A pusher drone carries its motor behind a plywood firewall at the very tail. A fairing is needed to cover the motor. Distances run aft from the firewall's rear face and out from the thrust axis, in mm.

- The body's skin ends at 4, where it is round and 68 across. Its foam wall leaves an opening 55.7 across there, and whatever reaches the firewall must pass through it.
- The motor is 35 across and ends at 45. It turns, so nothing may touch it.
- The rim of the propeller's back plate, 38 across, begins at 56.
- Cooling air comes through the firewall and must get out at the rear.
- The firewall, 4 thick, can take a 2 mm screw at 25 to either side of the axis. The driver comes from behind, before the propeller is fitted.
- Loads are air and handling only. It sits outdoors in sun.
- Needed: 500 a year.

The fairing carries no thrust, so it can be a thin shell. ASA stands sunlight, and injection moulding gives a 1.2 mm wall with the screw seats in one piece.

The outside starts at 68 mm, flush with the body, and tapers to 44 mm at 52 mm aft. That leaves a 4 mm gap before the back plate, where the air escapes.

The screws sit deep inside the taper, so a groove 4.6 mm wide runs forward along each flank for the driver. It ends on a 1.9 mm thick seat. Ahead of each seat a foot, 5.2 mm across and 4.1 mm long, reaches the firewall, so tightening a 2 × 10 mm screw does not bend the shell. The feet reach 27.7 mm from the axis, so as drawn they pass through the body's opening with 0.15 mm to spare. Moulded foam scatters by more than that, so a foot may rub; the foam gives by the few tenths it lacks, and the foot still reaches the firewall. The groove walls stay about 3.5 mm clear of the motor. Shell, grooves and feet all draw along the thrust axis, so the mould needs no slides.

The model, in build123d:

```python
"""Tail cowl. Hides the motor; the cooling air leaves round the spinner.

y runs aft from the body's nose and z up: the firewall's rear face is at y = 820, the thrust axis at x = 0, z = 100.
"""

import math
from build123d import *

HULL = [(0, 4, 56, 64, 2), (3, 12, 48, 72, 2), (10, 22, 39, 81, 2.1), (22, 32, 30, 90, 2.2), (60, 51, 16, 106, 2.3),
        (105, 66, 8, 120, 2.4), (163, 80, 3, 133, 2.5), (255, 90, 0.3, 149, 2.6), (360, 88, 0.3, 158, 2.7),
        (450, 81, 1, 160, 2.8), (550, 74, 7, 157, 2.8), (642, 68, 24, 149, 2.6), (690, 60, 37, 144, 2.5),
        (780, 43, 58, 138, 2.2), (824, 34, 66, 134, 2), (872, 22, 78, 122, 2)]
TAIL_END, COWL_END, THRUST_Z = 824, 872, 100
SEAM_LEAN = 0.04  # the body's two halves have this draft at their seam; the cowl, in one piece, follows their section
DRAFT = 1
M2_CLEAR = 2.3
FIREWALL_T = 4
FIREWALL_Y = 816
COWL_T, COWL_SCREW_X = 1.2, 25


def sin(degrees):
    return math.sin(math.radians(degrees))


def cos(degrees):
    return math.cos(math.radians(degrees))


def rod(d, start, end):
    way = Vector(end) - Vector(start)
    return Solid.make_cylinder(d / 2, way.length, Plane(start, z_dir=way))


def even(rows, shares):
    """Rows at those shares of the way along curves that pass through the given rows and never overshoot them."""
    steps = [math.hypot(b[0] - a[0], max(abs(v - u) for u, v in zip(a[1:], b[1:]))) for a, b in zip(rows, rows[1:])]
    rates = [[(v - u) / h for u, v in zip(a, b)] for a, b, h in zip(rows, rows[1:], steps)]
    slopes = [rates[0], *([2 * p * q / (p + q) if p * q > 0 else 0 for p, q in zip(a, b)] for a, b in zip(rates, rates[1:])), rates[-1]]
    out = []
    for share in shares:
        s, k = share * sum(steps), 0
        while k < len(steps) - 1 and s > steps[k]:
            s, k = s - steps[k], k + 1
        t, h = s / steps[k], steps[k]
        out.append([(1 + 2 * t) * (1 - t) ** 2 * a + t * (1 - t) ** 2 * h * p + t * t * (3 - 2 * t) * b + t * t * (t - 1) * h * q
                    for a, b, p, q in zip(rows[k], rows[k + 1], slopes[k], slopes[k + 1])])
    return out


FINE_HULL = even(HULL, [k / 900 for k in range(901)])


def hull_row(y, inset=0.0):
    """The fuselage's row at y, so far under its skin."""
    a, b = next(((a, b) for a, b in zip(FINE_HULL, FINE_HULL[1:]) if y <= b[0]), FINE_HULL[-2:])
    rates = [(v - u) / (b[0] - a[0]) for u, v in zip(a, b)]
    return [u + rate * (y - a[0]) + way * inset * math.hypot(1, rate) for u, rate, way in zip(a, rates, (0, -1, 1, -1, 0))]


def flank(row, side=1):
    """One side of a fuselage section, from the belly seam to the back seam."""
    y, half, low, high, n = row
    points = []
    for k in range(11):
        s, c = sin(18 * k), cos(18 * k)
        r = (abs(s) ** n + abs(c) ** n) ** (-1 / n)
        points.append(Vector(side * half * r * s, y, (low + high) / 2 - (high - low) / 2 * r * c))
    run = half * math.pi / 10
    return Edge.make_spline(points, [Vector(side * way, 0, SEAM_LEAN) * run for way in (1, -1)], parameters=list(range(11)), scale=False)


def hull_section(row, whole=True):
    return Wire([flank(row), flank(row, -1) if whole else Edge.make_line((0, row[0], row[2]), (0, row[0], row[3]))])


def stretch(start, end, inset=0.0, count=6):
    """A length of the fuselage, so far under its skin."""
    return Solid.make_loft([hull_section(hull_row(start + (end - start) * k / count, inset)) for k in range(count + 1)])


COWL_FRONT, COWL_SEAT = TAIL_END + 0.1, TAIL_END + 2


def cowl_channels(width, start):
    """Grooves in the cowl's flanks for the driver."""
    with BuildPart() as part:
        with BuildSketch(Plane.XZ.offset(-start)):
            with Locations((COWL_SCREW_X + 10, THRUST_Z), (-COWL_SCREW_X - 10, THRUST_Z)):
                SlotCenterToCenter(20, width)
        extrude(amount=start - COWL_END - 2, taper=-DRAFT / 2 - 0.1)
    return part.part


def cowl_forms():
    """The cowl's outside, the room in it, its two feet and their screw holes."""
    sides = (COWL_SCREW_X, -COWL_SCREW_X)
    return (stretch(COWL_FRONT, COWL_END, count=3) - cowl_channels(4.6, COWL_SEAT),
            stretch(COWL_FRONT - 1, COWL_END + 1, COWL_T, 3) - cowl_channels(4.6 + 2 * COWL_T, COWL_FRONT - 2),
            [Solid.make_cone(2.6, 2.7, COWL_FRONT - FIREWALL_Y - FIREWALL_T, Plane((x, FIREWALL_Y + FIREWALL_T, THRUST_Z), z_dir=(0, 1, 0))) for x in sides],
            [rod(M2_CLEAR, (x, FIREWALL_Y, THRUST_Z), (x, COWL_SEAT, THRUST_Z)) for x in sides])


outside, inside, feet, holes = cowl_forms()
with BuildPart() as part:
    add(outside)
    add(inside, mode=Mode.SUBTRACT)
    add(feet)
    add(holes, mode=Mode.SUBTRACT)

result = part.part
```
